Where a starter rope leaves its painted steel housing, it needs a guide that neither cuts it nor wears through.

- Housing: 1 mm sheet, with an 8.4 mm hole in a flat pad. The guide goes in after painting and must stay without loose parts.
- Rope: braided nylon, 4 mm. Inside, it arrives within 7 degrees of the hole's axis, or 14 at the very end of the pull. Outside, the user may pull up to 30 degrees off this line with 200 N, which puts 104 N sideways on the guide.
- The rewind spring parks the handle against the guide's outer end. The handle's nose is 16.5 mm wide.
- Wet grass, dust and 10,000 pulls.
- 200,000 a year.

The rope would otherwise run on a pierced edge 1 mm thick, so the guide's main feature is its rounded mouth: 2.3 mm radius outside, where the rope bends most, and 1.2 mm inside. The 6 mm bore leaves 1 mm round the rope.

It is headed from C10C, a soft steel, then annealed and zinc plated. That lets the tail be flared in the housing without cracking. Setting swells the barrel to fill the 8.4 mm hole and spreads the tail to 10.5 mm, about 1 mm over the edge all round.

The head, 13 mm across and 3 mm high, covers the hole by 2.3 mm on each side and takes the handle's knock. The sideways 104 N bears on 8.4 x 1 mm of sheet, about 12 MPa.

CAD program (OpenSCAD, mm):

```openscad
// Rope eyelet. As set: the barrel swollen into the case's hole, and the tail flared.

$fn = 96;

CASE_T = 1;
EYE_HOLE_D = 8.4;
EYELET_BORE = 6;
EYELET_HEAD_D = 13;
EYELET_HEAD_H = 3;
EYELET_FLARE_D = 10.5;
EYELET_FLARE_H = 1;
EYELET_HEAD = [[EYELET_BORE / 2, -EYELET_HEAD_H, 2.3], [EYELET_HEAD_D / 2, -EYELET_HEAD_H, 0.8], [EYELET_HEAD_D / 2, 0, 0.2]];

function unit(v) = v / norm(v);

// The arc that rounds the square corner p, between its neighbours a and b.
function arc(a, p, b, r) =
    let (u = unit(a - p), v = unit(b - p), steps = $fn / 4)
    [for (i = [0 : steps])
        let (t = 90 * i / steps)
        p + r * (1 - sin(t)) * u + r * (1 - cos(t)) * v];

// A polygon with its corners rounded: [x, y] stays sharp, [x, y, radius] is rounded.
module outline(corners) {
    n = len(corners);
    points = [for (c = corners) [c[0], c[1]]];
    polygon([for (i = [0 : n - 1])
        each len(corners[i]) > 2
            ? arc(points[(i + n - 1) % n], points[i], points[(i + 1) % n], corners[i][2])
            : [points[i]]]);
}

end = CASE_T + EYELET_FLARE_H;
profile = concat(EYELET_HEAD, [
    [EYE_HOLE_D / 2, 0],
    [EYE_HOLE_D / 2, CASE_T],
    [EYELET_FLARE_D / 2, CASE_T],
    [EYELET_FLARE_D / 2, end, 0.5],
    [EYELET_BORE / 2, end, 1.2]
]);

rotate_extrude() outline(profile);
```
